The touchscreen's bracket needs two firm fixing points behind the robot's chest cover, above the screen. Your part provides them.

Datum is the middle of the monitor's back, which lies 32° from level. The monitor is 290 wide, 212 along the slope and 36 mm thick. The bracket lies in the plane of its back, with M4 screws entering from behind at 41 mm to each side and 119 mm up the slope. The cover's inner face is parallel to it, 38 mm in front, up to 98 mm up the slope. From there it turns away at 34° from the screen's normal. The cover is 3 mm ABS and ends 134 mm above the datum, measured vertically. No screw may show outside.

These points fix the gap between glass and cover at 2 mm, so their height matters. A visitor pressing near the top edge puts up to 100 N on the pair. Twenty a year.

The part joins an inclined bracket to the back of a sloping, formed wall, and it sets a gap. Printing in PA12 gives that shape without a tool, which suits 20 a year, and it bonds to the ABS with epoxy, so nothing shows outside.

It is an angle, 260 mm wide and 4 mm thick. One leg runs along the monitor's top edge, 3 mm clear of it. The other follows the cover's slope as a bonded flange about 14 mm high. That is some 3,600 mm² of glue, so 100 N means only 0.03 MPa on average. The screws pull 6 mm farther up the slope than the middle of the bond: 600 N mm over 260 x 14²/6 = 8,500 mm³ adds 0.07 MPa. With the 56 N that pull straight off the cover, the flange's upper edge sees about 0.09 MPa, still little for epoxy on ABS.

Two bosses of 14 mm diameter come down to the plane of the monitor's back and take M4 brass inserts, 6 mm long. The bracket lands on these bosses, so the glass stays 2 mm off the cover whatever the bracket's bend angle. That holds only if the rib is bonded at the right height, and nothing on it sets this: 1 mm of slip along the cover shifts the bosses by 0.8 mm. So bond it with bracket and monitor screwed on, and with 2 mm strips between glass and cover until the epoxy has set. The rib stops 119 mm above the datum, short of the cover's top edge.

The model, in CadQuery:

```python
"""Brow rib, drawn where it sits in the robot: x runs across, y to the rear and z up from the floor.
The datum, the middle of the monitor's back, lies at x = 0, y = -85.3, z = 1013.2."""

import math
import cadquery as cq

WALL = 3  # of all formed covers
LEAN = 2.6  # draft of the torso's halves
TORSO_SEAM = 60
TORSO = [(738, 170, -228, 194, 3.5, 2.7), (780, 177, -263, 208, 4, 2.9), (822, 188, -283, 222, 4.6, 3.2), (860, 198, -292, 233, 5, 3.5), (904, 205, -296, 242, 5.3, 4), (950, 207, -299, 248, 5.4, 4.5),
         (978, 207, -293, 250, 5.4, 4.7), (1000, 207, -272, 250, 5.4, 4.8), (1040, 207, -203, 250, 5.4, 5), (1100, 207, -96, 248, 5.2, 5), (1147, 205, -14, 244, 5, 5), (1175, 203, 30, 241, 5, 5)]
CHEST_Z = 820
CHEST_TOP = 1147
SCREEN_AT, SCREEN_SLOPE = (-107, 1048), 32  # y and z of the opening's middle
SCREEN_W, SCREEN_L, RECESS_MARGIN, RECESS_CORNER, RECESS_ROUND = 264, 176, 8, 10, 7
RECESS_FLARE = (48, 34, 61)  # of the sides, the upper wall and the ledge, from the screen's normal
MONITOR = (290, 212, 36)
MONITOR_GAP = 2
SCREEN_RIB_HALF, SCREEN_RIB_T, SCREEN_RIB_CLEAR, SCREEN_RIB_Z = 130, 4, 3, (928, 1132)  # the ribs stand clear of the monitor's edges, and end at these heights
SCREEN_RIB_SCREWS, SCREEN_BOSS_D = (41, 119), 14  # from the screen's middle
INSERT_D, INSERT_L = 5, 6
SIDES = (1, -1)
FAR = 500


def sin(degrees):
    return math.sin(math.radians(degrees))


def cos(degrees):
    return math.cos(math.radians(degrees))


def tan(degrees):
    return math.tan(math.radians(degrees))


def row_at(rows, z):
    """The sizes at z, on curves that pass through the rows and never overshoot them."""
    rates = [[(v - u) / (b[0] - a[0]) for u, v in zip(a, b)] for a, b in zip(rows, rows[1:])]
    slopes = [rates[0], *([2 * p * q / (p + q) if p * q > 0 else 0 for p, q in zip(a, b)] for a, b in zip(rates, rates[1:])), rates[-1]]
    k = min(max(sum(r[0] <= z for r in rows) - 1, 0), len(rows) - 2)
    h = rows[k + 1][0] - rows[k][0]
    t = (z - rows[k][0]) / h
    return [(1 + 2 * t) * (1 - t) ** 2 * a + t * (1 - t) ** 2 * h * p + t * t * (3 - 2 * t) * b + t * t * (t - 1) * h * q for a, b, p, q in zip(rows[k], rows[k + 1], slopes[k], slopes[k + 1])][1:]


def on_skin(z, turn, inset):
    """The point at height z that lies inset under the torso's skin. turn: 0 on the right, 90 behind, -90 in front."""

    def at(z, turn):
        half, front, rear, *fullness = row_at(TORSO, z)
        depth, n = (rear - TORSO_SEAM, fullness[-1]) if turn > 0 else (front - TORSO_SEAM, fullness[0])
        size = (abs(cos(turn)) ** n + abs(sin(turn)) ** n) ** (-1 / n)
        rise = abs(sin(turn)) * size
        return cq.Vector((half - tan(LEAN) * abs(depth) * rise) * cos(turn) * size, TORSO_SEAM + depth * rise, z)

    level = z
    for _ in range(4 if inset else 1):
        normal = (at(level, turn + 0.01) - at(level, turn - 0.01)).cross(at(level + 0.5, turn) - at(level - 0.5, turn)).normalized()
        point, level = at(level, turn) - normal * inset, z + normal.z * inset
    return cq.Vector(point.x, point.y, z)


def torso_body(inset, step=11, spots=36):
    """A smooth body, inset under the skin, with a front and a rear face that meet at the parting, in a ridge for their draft."""
    low, high = CHEST_Z - 28 - inset / 2, CHEST_TOP + 20 + inset / 3
    count, sections = round((high - low) / step), []
    for z in (low + (high - low) * k / count for k in range(count + 1)):
        x = on_skin(z, 0.02, inset).x
        right, left = cq.Vector(x, TORSO_SEAM, z), cq.Vector(-x, TORSO_SEAM, z)
        rear, front = ([right, *(on_skin(z, way * 180 * k / spots, inset) for k in range(1, spots)), left] for way in SIDES)
        sections.append(cq.Wire.assembleEdges([cq.Edge.makeSpline(points, parameters=list(range(spots + 1))) for points in (rear, front[::-1])]))
    return cq.Workplane(obj=cq.Solid.makeLoft(sections))


SCREEN_PLANE = cq.Plane(origin=(0, *SCREEN_AT), xDir=(1, 0, 0), normal=(0, -sin(SCREEN_SLOPE), cos(SCREEN_SLOPE)))
MONITOR_BACK = cq.Workplane(SCREEN_PLANE).workplane(offset=-WALL - MONITOR_GAP - MONITOR[2]).plane


def recess(inset):
    """The hollow in which the screen lies."""
    sides, upper, ledge = RECESS_FLARE
    outlines = []
    for h in (-inset, 90):
        x, top, low = (size / 2 + RECESS_MARGIN + h * tan(flare) + inset / cos(flare) for size, flare in ((SCREEN_W, sides), (SCREEN_L, upper), (SCREEN_L, ledge)))
        outline = cq.Sketch().rect(2 * x, top + low).vertices().fillet(RECESS_CORNER + inset / 2)
        outlines.append(outline.moved(cq.Location(cq.Vector(0, (top - low) / 2, h))))
    return cq.Workplane(SCREEN_PLANE).placeSketch(*outlines).loft(ruled=True)


def chest_body(inset):
    body = torso_body(inset).cut(recess(inset))
    rims = [edge for face in body.faces().vals() for rim in face.innerWires() for edge in rim.Edges()]
    return body.newObject(rims).fillet(RECESS_ROUND - inset)


def beyond(reach):
    edge = MONITOR[1] / 2 + SCREEN_RIB_CLEAR
    return cq.Workplane(MONITOR_BACK).center(0, edge).box(2 * SCREEN_RIB_HALF, reach, FAR / 4, centered=(True, False, False))


def pegs(diameter, length):
    """Round bars at the screws, from the monitor's back towards the glass."""
    seats = [(side * SCREEN_RIB_SCREWS[0], SCREEN_RIB_SCREWS[1]) for side in SIDES]
    return cq.Workplane(MONITOR_BACK).pushPoints(seats).circle(diameter / 2).extrude(length)


def make_brow_rib():
    """An angle that is bonded into the chest above the screen. Its bosses hold the screen bracket, and so set the gap at the glass."""
    heights = cq.Workplane("XY", origin=(0, 0, SCREEN_RIB_Z[0])).rect(4 * FAR, 4 * FAR).extrude(SCREEN_RIB_Z[1] - SCREEN_RIB_Z[0])
    return (
        beyond(SCREEN_RIB_T)
        .union(pegs(SCREEN_BOSS_D, FAR / 4))
        .cut(recess(WALL + SCREEN_RIB_T / 2))
        .union(recess(WALL + SCREEN_RIB_T).intersect(beyond(FAR)))  # the flange that is bonded
        .cut(pegs(INSERT_D, INSERT_L))
        .cut(pegs(2 * 2.1, INSERT_L + 4))
        .intersect(heights)
        .intersect(chest_body(WALL))
    )


result = make_brow_rib()
```
